A mapping drone carries its camera in a bay under the wing. This part closes the bay from below and continues the body's outer surface.

Datum: centre plane x = 0, y aft from the bay's front frame, z up from the ground.
- Opening: y 1.2 to 264.8, up each side to z 102.3, upper corners of radius 10.3.
- Outer surface, as half width / keel / crown: 104 / 78 / 280 at y 60; 100 / 82 / 280 at y 160; 91 / 95 / 277 at y 260. Lower half superelliptic, exponent about 3.2.
- Threaded M3 seats, square to the surface and 1.35 below it, at x ±33.4, y 11 and x ±29.4, y 255.
- Lens: 62 across at x 0, y 90, ending at z 87. Its glass is 52 across, 3 inside that end at the bottom of a straight 52 bore, and sees about 32° off the axis at the picture's corners. It moves up to 3 each way on soft mounts.
- Air load: 12 N outward at 22 m/s. Rain and stones from below.
- Must come off for access to the camera.
- 150 a year, as light as possible.

The hatch is a shallow curved pan, about 175 mm wide at the front and 107 mm at the rear. Its sides stop at z 102, well below the body's widest line, so it has no undercut and draws straight off a simple tool. I vacuum-form it in ABS with a 1 mm wall, rout it, bond in four tongues, drill it in a jig and paint it.

The outline is 263 mm long with 10 mm corners, which leaves 0.3 mm to the opening all round as seen from the side; along the sloping skin the gap is about 0.4 mm at the front of the sides and 0.7 mm near the rear corners. That is enough to lift it out without a visible step.

The lens hole is 74 mm across. The lens ends about 8 mm above it, and the 6 mm to spare on each side keep the hatch's edge clear of the barrel when the camera moves its 3 mm. The view sets the size: it leaves the mouth of the barrel up to 26 mm out, spreads about 7 mm before it leaves the hatch when the camera has moved 3 mm up, and with 3 mm of movement sideways as well it needs a radius of 36 mm. The hole has 37 mm; one of 70 mm would clear the barrel, but with its 35 mm it could clip the picture's corners.

Four 3.4 mm holes take M3 screws square to the surface. The air load is only 3 N a screw, so the sheet needs no thickened pads, and the seats just beneath it support it at each screw. The screws alone would not hold the sides: at the front they run on about 60 mm beyond the screws, and the air load of about 300 Pa would bend such a strip of 1 mm ABS some 2.5 mm outward, so the front corners would gape into the airflow. Each side therefore has two ABS tongues, 20 mm wide and 1.5 mm thick, bent warm to its curve and bonded inside its edge at y 24 and y 130. They reach 6 mm up behind the edge of the opening and lie 0.2 mm inside the body's 1 mm skin, which stops them there. At the rear corners the sides run on only 25 mm beyond the screws and need no tongue. Each side is squeezed in about 4 mm by hand to enter its tongues. All four add less than 3 g.

CAD program (FreeCAD, mm):

```python
"""Belly hatch."""

import math

import FreeCAD as App
import Part
from FreeCAD import Vector

PLY = 3  # thickness of the frames at both ends of the bay
CLEAR = {2: 2.2, 2.2: 2.5, 2.9: 3.2, 3: 3.4, 4: 4.5, 5: 5.5, 6: 6.6}  # clearance hole for each screw
HULL = (
    (-375, 0, 164, 164, 2.1, 2.1),
    (-350, 40, 139, 190, 2.1, 2.2),
    (-320, 57, 124, 208, 2.2, 2.3),
    (-280, 71, 110, 224, 2.3, 2.6),
    (-220, 84, 96, 242, 2.4, 3.0),
    (-140, 95, 86, 259, 2.4, 3.2),
    (-40, 102, 80, 273, 2.4, 3.2),
    (60, 104, 78, 280, 2.4, 3.2),
    (160, 100, 82, 280, 2.4, 3.2),
    (260, 91, 95, 277, 2.4, 3.1),
    (380, 75, 123, 272, 2.3, 2.7),
    (500, 58, 156, 267, 2.2, 2.3),
    (640, 40, 188, 262, 2, 2),
    (760, 29, 203, 259, 2, 2),
    (885, 25, 208, 258, 2, 2),
)
HULL_WALL = 1
NOSE_SEAM = -292
CONE_SEAM = 640  # the shell's rear end, far behind the hatch
BULKHEADS = (0, 263, 468)  # front faces; the payload bay between the first two is 260 long
HATCH_CORNER = 10
BELLY_LINE = ((BULKHEADS[0] + PLY / 2, 50), (BULKHEADS[0] + PLY / 2, 102), (BULKHEADS[1] + PLY / 2, 102), (BULKHEADS[1] + PLY / 2, 50))
BOWS = {
    "belly front": (BULKHEADS[0] + 11, -72),
    "belly rear": (BULKHEADS[1] - 8, -72),
}
CAMERA_Y = 90
LENS_D = 62
LENS_HOLE = LENS_D + 12  # clears the view, which is wider here than the barrel
TONGUE_Y, TONGUE = (24, 130), (20, 1.5, 8, 6)  # width, thickness, height bonded below the hatch's edge and free above it
TONGUE_PLAY = 0.2  # to the inside of the body's skin; the glue under a tongue is as thick


def across(v):
    return Vector(-v.x, v.y, v.z)


def about(size, middle=0):
    return middle - size / 2, middle + size / 2


def block(xs, ys, zs):
    """A box between two limits along each axis."""
    return Part.makeBox(xs[1] - xs[0], ys[1] - ys[0], zs[1] - zs[0], Vector(xs[0], ys[0], zs[0]))


def post(d, zs, origin, direction=Vector(0, 0, 1)):
    """A round boss between two heights along its direction."""
    return Part.makeCylinder(d / 2, zs[1] - zs[0], origin + direction * zs[0], direction)


def through(knots, rows, t):
    """The row at t on smooth curves through the given rows."""

    def slope(i, j):
        a, b = max(i - 1, 0), min(i, len(knots) - 2)
        ha, hb = knots[a + 1] - knots[a], knots[b + 1] - knots[b]
        before, after = (rows[a + 1][j] - rows[a][j]) / ha, (rows[b + 1][j] - rows[b][j]) / hb
        return (before * hb + after * ha) / (ha + hb) if before and after else 0

    k = min(max(sum(knot <= t for knot in knots) - 1, 0), len(knots) - 2)
    h = knots[k + 1] - knots[k]
    s = (t - knots[k]) / h
    return [
        (1 + 2 * s) * (1 - s) ** 2 * a + s * (1 - s) ** 2 * h * slope(k, j) + s * s * (3 - 2 * s) * b + s * s * (s - 1) * h * slope(k + 1, j)
        for j, (a, b) in enumerate(zip(rows[k], rows[k + 1]))
    ]


SIDE_STEPS = 20


def run_of(rows, y):
    """Distance along a body, stretched at a round nose so that its curves stay smooth there."""
    return math.sqrt(y - rows[0][0]) if rows[0][1] == 0 else (y - rows[0][0]) / 20


def body_row(rows, y):
    return through([run_of(rows, r[0]) for r in rows], [r[1:] for r in rows], run_of(rows, y))


def body_point(rows, y, angle):
    half, keel, crown, above, below = body_row(rows, y)
    c, s = math.cos(math.radians(angle)), math.sin(math.radians(angle))
    n = above if s > 0 else below
    r = (abs(c) ** n + abs(s) ** n) ** (-1 / n)
    return Vector(half * r * c, y, (keel + crown) / 2 + (crown - keel) / 2 * r * s)


def body_normal(rows, y, angle):
    along = body_point(rows, y + 0.02, angle) - body_point(rows, y - 0.02, angle)
    normal = along.cross(body_point(rows, y, angle + 0.1) - body_point(rows, y, angle - 0.1))
    return normal * (1 / normal.Length)


def inner_point(rows, y, angle, inset):
    n = body_normal(rows, y, angle)
    return body_point(rows, y, angle) - Vector(n.x, 0, n.z) * (inset / (1 - n.y**2))


def spline(points, start, end):
    """A cubic curve through the points at parameters 0, 1, 2..., with the given derivatives at its ends."""
    n = len(points) - 1
    # each inner point is a weighted sum of three neighbouring poles
    sums, shares = [points[0] + start * (1 / 3)], [0.0]
    for i in range(1, n):
        before = 1 / 4 if i == 1 else 1 / 6
        after = 1 / 4 if i == n - 1 else 1 / 6
        pivot = 1 - before - after - before * shares[-1]
        sums.append((points[i] - sums[-1] * before) * (1 / pivot))
        shares.append(after / pivot)
    # the poles, from the last to the first
    poles = [points[-1], points[-1] - end * (1 / 3)]
    for total, share in zip(reversed(sums), reversed(shares)):
        poles.append(total - poles[-1] * share)
    poles.append(points[0])
    curve = Part.BSplineCurve()
    curve.buildFromPolesMultsKnots(
        poles[::-1],
        [4] + [1] * (n - 1) + [4],
        [float(k) for k in range(n + 1)],
        False,
        3,
    )
    return curve.toShape()


def body_section(rows, y, inset=0.0):
    points = [inner_point(rows, y, 180 * k / SIDE_STEPS - 90, inset) for k in range(SIDE_STEPS + 1)]
    ends = [Vector((points[1] - points[0]).Length, 0, 0), Vector(-(points[-1] - points[-2]).Length, 0, 0)]
    side = spline(points, *ends)
    return Part.Wire([side, side.mirror(Vector(0, 0, 0), Vector(1, 0, 0))])


def body(rows, y0, y1, inset=0.0, stations=32):
    """The solid between two stations, inset from the outer surface."""
    a, b = run_of(rows, y0), run_of(rows, y1)
    count = max(math.ceil((b - a) / run_of(rows, rows[-1][0]) * stations), 2)
    runs = [a + (b - a) * k / count for k in range(count + 1)]
    sections = [body_section(rows, rows[0][0] + (u * u if rows[0][1] == 0 else 20 * u), inset) for u in runs]
    return Part.makeLoft(sections, True, False, False, 8)


def hull(inset=0.0):
    """The fuselage, carried on past both of its seams."""
    return body(HULL, NOSE_SEAM - 30 - inset, CONE_SEAM + 60 + inset, inset, 64)


def on_hull(y, angle):
    """Left and right places on the fuselage's surface, each with the direction pointing out."""
    point, normal = body_point(HULL, y, angle), body_normal(HULL, y, angle)
    return [(point, normal), (across(point), across(normal))]


def bow_screws(name):
    return on_hull(*BOWS[name])


def belly_block():
    """The hatch's outline seen from the side, carried across the fuselage."""
    (y0, z0), (y1, z1) = BELLY_LINE[0], BELLY_LINE[2]
    outline = block(about(240), (y0, y1), (z0, z1))
    corners = [e for e in outline.Edges if e.CenterOfMass.z > z1 - 0.1 and abs(e.CenterOfMass.x) < 1]
    return outline.makeFillet(HATCH_CORNER, corners)


def belly_screws():
    return [*bow_screws("belly front"), *bow_screws("belly rear")]


def side_tongues(y):
    """A left and a right tongue, which reach up behind the opening's edge and keep the hatch's sides from bending outward."""
    (width, thick, bonded, free), edge = TONGUE, BELLY_LINE[1][1]
    (y0, y1), outside = about(width, y), HULL_WALL + TONGUE_PLAY
    tongues = body(HULL, y0, y1, HULL_WALL / 2)  # into the wall, so that the hatch is drawn as one piece
    tongues = tongues.common(block(about(300), (y0 - 1, y1 + 1), (edge - bonded, edge + free)))
    tongues = tongues.cut(body(HULL, y0 - 1, y1 + 1, outside + thick))
    # room for the body's skin above the hatch's edge
    room = block(about(300), (y0 - 1, y1 + 1), (edge, edge + free + 1))
    room = room.cut(body(HULL, y0 - 2, y1 + 2, outside))
    return tongues.cut(room).Solids


hatch = hull().common(belly_block()).cut(hull(HULL_WALL))
for y in TONGUE_Y:
    hatch = hatch.fuse(side_tongues(y))
hatch = hatch.removeSplitter()
hatch = hatch.cut(post(LENS_HOLE, (60, 110), Vector(0, CAMERA_Y, 0)))
for point, normal in belly_screws():
    hatch = hatch.cut(post(CLEAR[3], (-4, 2), point, normal))

result = hatch
Part.show(result)
```
